You have the outermost beam length of a 21.6 m floor rail: 3,802.5 mm long, 80 a year, indoors. Either end may face outward. A guide block puts up to 8 kN down or 6 kN up on it.

Datum: u from the middle, v up from the guide seats.
- Ball guides, 23 wide, M6 every 60, at u = ±148; one needs a straight stop.
- Scale tape, 10 wide, u = 127.
- Rack, 24 square, screws at u = 58, underside v = -5.
- Energy chain 80 x 22, radius 55, u = -49, lying on v = -120.
- Glide decks, 22 high, on the channel floor from u = -92 to -6, in the half of the rail where the chain has no lower run, to carry its upper run: they snap under beads at v = -114, and an M5 at u = -45 holds their stop.
- Covers at v = 19.3, M5 at u = ±105, open from u = 0 to 50.
- Feet: M8 on bevels from (±113, -140) to (±165, -50).
- Next length: 8 mm dowels at (±131, -10), joining plate with M8 at u = 25 on the channel floor.
- End plate: four M8 at (±115, -10) and (±104, -130).
- The robot's column is cut from the same section, and needs M8 at (±165, -26.5) and (±85, -140).

A constant section with this many seats along 3.8 m asks for an extrusion, in 6063-T6, which comes anodised and is then sawn.

The chain and its 132 mm high loop get an open channel. A closed chamber on each side, with 4 mm walls, gives back about a tenth of the torsional stiffness that the open top costs: by Bredt's formula the two have some 4 million mm⁴, and the section with a closed top would have 35 million. The feet, 933 mm apart, hold the rail against twisting. The web across each chamber at v = -64 reaches u = ±138, and so joins the wall of the bevel's upper slot over its full 4 mm; if it ended at ±135.8, it would join over only 1.4 mm. Under every screwed seat runs a T-slot, 8.2 mm at the mouth and 14 mm deep. Steel bars and nuts slide in there and carry the threads, so nothing has to be drilled along the length. A 4 mm shoulder outside one guide seat is the straight stop; it lies on the same side as rack and scale, so all three follow one wall.

The screw ports are extruded at 6.8 mm, the core size for M8, and tapped 24 mm deep. Both ends are tapped and both are reamed 13 mm deep for the dowels, because the same piece serves at either end of the rail.

The model, in CadQuery:

```python
"""Rail end profile."""

from math import cos, hypot, radians, sin, tan
import cadquery as cq

BEAM_W, BEAM_H, SIDE_H, BEVEL = 330, 140, 50, 60
BACK_HALF = BEAM_W / 2 - (BEAM_H - SIDE_H) / tan(radians(BEVEL))
WALL, WEB_V, WEB_U = 4, -64, 138  # the web ends inside the wall of the bevel's upper slot
CHANNEL_U, FLOOR_V = (-92, 67), -120
LEDGE_U, LEDGE_V = 117, 19.3
SLOT_GAP, SLOT_W, SLOT_LIP, SLOT_DEEP = 8.2, 16.4, 4.5, 14  # T-slot size 8
GUIDE_U, COVER_U, SIDE_V, BACK_U, BEVEL_SLOTS = 148, 105, -26.5, 85, (32, 80)
SHOULDER_H = 4
PORTS = [(-115, -10), (115, -10), (-104, -130), (104, -130)]
PORT_D, PORT_DEEP = 6.8, 24
PORT_THREAD = 8
END_DOWELS = [(-131, -10), (131, -10)]
END_DOWEL_DEEP = 13
DOWEL_D = 8
SLIT_W = 50
TROUGH_W, BEAD, BEAD_UP = 86, (1.5, 2), 6  # the chain's trough and the beads in its walls
RAIL_L = 21600
FOOT_PITCH = 933
SECTIONS, SECTION_L = 3, 5 * FOOT_PITCH  # the rail's middle lengths: each joint lies over a pair of feet
END_SECTION_L = (RAIL_L - SECTIONS * SECTION_L) / 2
GUIDE_W = 23
PINION_U = SLIT_W / 2
RACK_V = -5
RACK_U = 58
CHAIN_U = -49
CHAIN_SLOT_U = -45


def mirrored(points):
    """A symmetric outline from its right half."""
    return [*points, *[(-u, v) for u, v in reversed(points)]]


def on_bevel(along, out=0):
    """A point of the right bevel, from its lower corner."""
    a = radians(BEVEL)
    return BACK_HALF + along * cos(a) + out * sin(a), -BEAM_H + along * sin(a) - out * cos(a)


def bar(points):
    """A polygon of the section, extruded over the profile's length."""
    return cq.Workplane("XZ").polyline(points).close().extrude(-END_SECTION_L)


def slot_mouths():
    """Each T-slot of the profile: its mouth, and the angle of the face that it opens to."""
    pairs = [((GUIDE_U, 0), 0), ((COVER_U, LEDGE_V), 0), ((BEAM_W / 2, SIDE_V), -90), ((BACK_U, -BEAM_H), 180),
             *[(on_bevel(along), BEVEL - 180) for along in BEVEL_SLOTS]]
    return [*[((side * u, v), side * angle) for (u, v), angle in pairs for side in (1, -1)],
            ((RACK_U, RACK_V), 0), ((CHAIN_SLOT_U, FLOOR_V), 0), ((PINION_U, FLOOR_V), 0)]


def make_rail_end_profile():
    house, deep, skin = SLOT_W / 2 + WALL, SLOT_DEEP + WALL, BEAM_W / 2 - WALL
    left, right = CHANNEL_U
    low, high = BEVEL_SLOTS
    port_u, port_v = PORTS[1]
    boss = 9
    # Side chamber, led round the slots and screw ports
    chamber = [(right, LEDGE_V - WALL), (COVER_U - house, LEDGE_V - WALL), (COVER_U - house, LEDGE_V - deep), (port_u - boss, LEDGE_V - deep),
               (port_u - boss, port_v - boss), (BEAM_W / 2 - deep, port_v - boss), (BEAM_W / 2 - deep, SIDE_V - house), (skin, SIDE_V - house),
               (skin, -SIDE_H + WALL * tan(radians(45 - BEVEL / 2))), on_bevel(high + house, -WALL), on_bevel(high + house, -deep),
               on_bevel(high - house, -deep), on_bevel(high - house, -WALL), on_bevel(low + house, -WALL), on_bevel(low + house, -deep),
               on_bevel(low - house, -deep), (BACK_U + house + boss / 2, FLOOR_V), (right, FLOOR_V)]

    body = bar(mirrored([(BACK_HALF, -BEAM_H), (BEAM_W / 2, -SIDE_H), (BEAM_W / 2, 0), (LEDGE_U, 0), (LEDGE_U, LEDGE_V)]))
    # The beams stay as extruded. The master guide is pushed against this shoulder, on the same wall as the rack;
    # the other guide is set from it through the carriage.
    shoulder = (
        cq.Workplane("XZ")
        .moveTo(GUIDE_U + GUIDE_W / 2, 0)
        .rect(BEAM_W / 2 - GUIDE_U - GUIDE_W / 2, SHOULDER_H, centered=False)
        .extrude(-END_SECTION_L)
    )
    body = body.union(shoulder)
    for side in (1, -1):
        body = body.cut(bar([(side * u, v) for u, v in chamber]))

    # Channel walls and web
    body = body.union(bar([(left - WALL, FLOOR_V), (right + WALL, FLOOR_V), (right + WALL, LEDGE_V), (left - WALL, LEDGE_V)]))
    body = body.union(cq.Workplane("XZ").moveTo(0, WEB_V).rect(2 * WEB_U, WALL).extrude(-END_SECTION_L))
    body = body.cut(bar([(left, FLOOR_V), (right, FLOOR_V), (right, RACK_V - deep), (RACK_U - house, RACK_V - deep),
                         (RACK_U - house, RACK_V), (right, RACK_V), (right, LEDGE_V), (left, LEDGE_V)]))

    # Chain trough
    trough_wall = (
        cq.Workplane("XZ")
        .moveTo(CHAIN_U + TROUGH_W / 2, FLOOR_V)
        .rect(WALL, WEB_V - FLOOR_V, centered=False)
        .extrude(-END_SECTION_L)
    )
    beads = (
        cq.Workplane("XZ")
        .center(CHAIN_U, FLOOR_V + BEAD_UP)
        .rarray(TROUGH_W - BEAD[0], 1, 2, 1)
        .rect(*BEAD)
        .extrude(-END_SECTION_L)
    )
    body = body.union(trough_wall).union(beads)

    # Hollows of the floor, between the slots
    posts = [-BACK_U, CHAIN_SLOT_U, PINION_U, BACK_U]
    for a, b in zip(posts, posts[1:]):
        hollow = (
            cq.Workplane("XZ")
            .moveTo((a + b) / 2, (FLOOR_V - BEAM_H) / 2)
            .rect(b - a - 2 * house, BEAM_H + FLOOR_V - 2 * WALL)
            .extrude(-END_SECTION_L)
        )
        body = body.cut(hollow)

    # T-slots
    slot = mirrored([(SLOT_W / 2, -SLOT_DEEP), (SLOT_W / 2, -SLOT_LIP), (SLOT_GAP / 2, -SLOT_LIP), (SLOT_GAP / 2, 1)])
    for (u, v), angle in slot_mouths():
        body = body.cut(
            cq.Workplane("XZ", origin=(u, 0, v))
            .transformed(rotate=(0, 0, angle))
            .polyline(slot)
            .close()
            .extrude(-END_SECTION_L)
        )

    # All corners of the section but the one where the rack sits
    body = (
        body.edges("|Y")
        .filter(lambda e: hypot(e.Center().x - right, e.Center().z - RACK_V) > 1)
        .fillet(0.3)
    )

    # Screw ports, tapped at both ends, and the dowel holes reamed from the guide seats
    body = body.cut(cq.Workplane("XZ").pushPoints(PORTS).circle(PORT_D / 2).extrude(-END_SECTION_L))
    for y, way in ((0, -1), (END_SECTION_L, 1)):
        end = cq.Workplane("XZ", origin=(0, y, 0))
        body = body.cut(end.pushPoints(PORTS).circle(PORT_THREAD / 2).extrude(way * PORT_DEEP))
        body = body.cut(end.pushPoints(END_DOWELS).circle(DOWEL_D / 2).extrude(way * END_DOWEL_DEEP))
    return body


result = make_rail_end_profile()
```
